Hot R-134a runs back and forth through the copper tubes of a small water chiller's condenser, and this part carries it from one open tube end into the next. The two ends lie in one plane and face the same way, 25 mm apart between centres and 6.67 mm in bore, with the side of the case 42 mm beyond them. It must stay gas-tight at 25 bar in filtered room air and is never opened again; each chiller holds 17, so a refrigeration shop with a tube bender and hand torches makes 51,000 a year.

At 51,000 a year a plain U cut and bent from soft copper tube is enough, with no separate fittings. Tube of 6.35 mm enters the 6.67 mm bore with 0.16 mm to spare on each side. Brazing alloy can fill that gap, so no end needs a bell or a coupling.

Each leg is 14 mm straight. Six millimetres go into the tube end and 8 mm stay outside, which gives the bender a straight to clamp and keeps the bow out of the joint. The bow's radius is half the spacing, 12.5 mm, or about twice the tube's diameter, and soft copper takes that. Its crown stands 23.7 mm beyond the tube ends, well inside the 42 mm available.

The wall is 0.7 mm. At 25 bar the hoop stress is 2.5 × 4.95 / (2 × 0.7) = 8.8 MPa, which is low even for annealed copper.

The part in build123d (millimetres):

```python
"""Return bend."""

from math import radians, sin
from build123d import *

TANK_Y = 375
SMALL = 6.35
MEDIUM = 7.938
TUBE_WALL = 0.7
SOCKET = 6
TUBE_PITCH = 25
ROWS = 3
TUBES = 12
ROW_PITCH = TUBE_PITCH * sin(radians(60))
FIN_Y = 58
FIN_Z = 19
HAIRPIN_XS, RETURN_LEG, ELBOW_X, ELBOW_LEG = (-95, 101), 14, 131, 32
COMPRESSOR_AT = (60, 209)
DISCHARGE_AT, CHARGE_AT, SUCTION_AT = [(COMPRESSOR_AT[0] + x, COMPRESSOR_AT[1] + y, z) for x, y, z in ((-15, -18, 265), (-15, 18, 265), (-70, 0, 222))]  # stubs' mouths
LINE_Z = 387
DISCHARGE_LOOP = [(26, 146), (-22, 146)], (330, 90, 368)  # vibration loop: its two legs, and the heights at which it turns
SUCTION_LOOP = [(-46, 174), (-46, 224)], (262, 140, LINE_Z)
COIL_R = 80
COIL_BEND = 40
COIL_LEAD = 15
RISER_TOP = 365
CUT = Mode.SUBTRACT
RISERS = [(s * COIL_R, TANK_Y + COIL_LEAD + COIL_BEND) for s in (1, -1)]
PASSES = [(FIN_Y + (row + 0.5) * ROW_PITCH, FIN_Z + TUBE_PITCH * (k + 0.25 if row % 2 else TUBES - k - 0.25))
          for row in range(ROWS) for k in range(TUBES)]


def run(*points, r):
    with BuildLine() as line:
        FilletPolyline(*points, radius=r)
    return line.wire().order_edges()


def piped(path, d, bore=0):
    with BuildPart() as pipe:
        with BuildSketch(Plane(path[0] @ 0, z_dir=path[0] % 0)):
            Circle(d / 2)
            if bore:
                Circle(bore / 2, mode=CUT)
        sweep(path=Wire(path))
    return pipe.part


def u_path(leg):
    """A U between the origin and one tube pitch along x, with its bow toward +z."""
    r = TUBE_PITCH / 2
    return [Edge.make_line((0, 0, 0), (0, 0, leg)), Edge.make_three_point_arc((0, 0, leg), (r, 0, leg + r), (2 * r, 0, leg)), Edge.make_line((2 * r, 0, leg), (2 * r, 0, 0))]


def looped(a, legs, heights, b):
    """Up from a, down the first leg, up the second and down to b: the compressor can rock on its mounts."""
    stations = [a[:2], *legs, b[:2]]
    return run(a, *[(*p, z) for k, z in enumerate(heights) for p in stations[k:k + 2]], b, r=2 * MEDIUM)


def below(p, depth=SOCKET):
    return (p[0], p[1], p[2] - depth)


LINES = {
    "hairpin": (lambda: u_path(HAIRPIN_XS[1] - HAIRPIN_XS[0]), MEDIUM),
    "return_bend": (lambda: u_path(RETURN_LEG), SMALL),
    "condenser_elbow": (lambda: run((HAIRPIN_XS[1] - SOCKET, 0, 0), (ELBOW_X, 0, 0), (ELBOW_X, 0, ELBOW_LEG), r=TUBE_PITCH / 2), SMALL),
    "discharge_line": (lambda: looped(below(DISCHARGE_AT), *DISCHARGE_LOOP, below((ELBOW_X, PASSES[0][0], PASSES[0][1] + ELBOW_LEG))), MEDIUM),
    "suction_line": (lambda: looped(below(SUCTION_AT), *SUCTION_LOOP, (*RISERS[1], RISER_TOP - SOCKET)), MEDIUM),
}
name = "return_bend"

path, d = LINES[name]

result = piped(path(), d, d - 2 * TUBE_WALL)
```
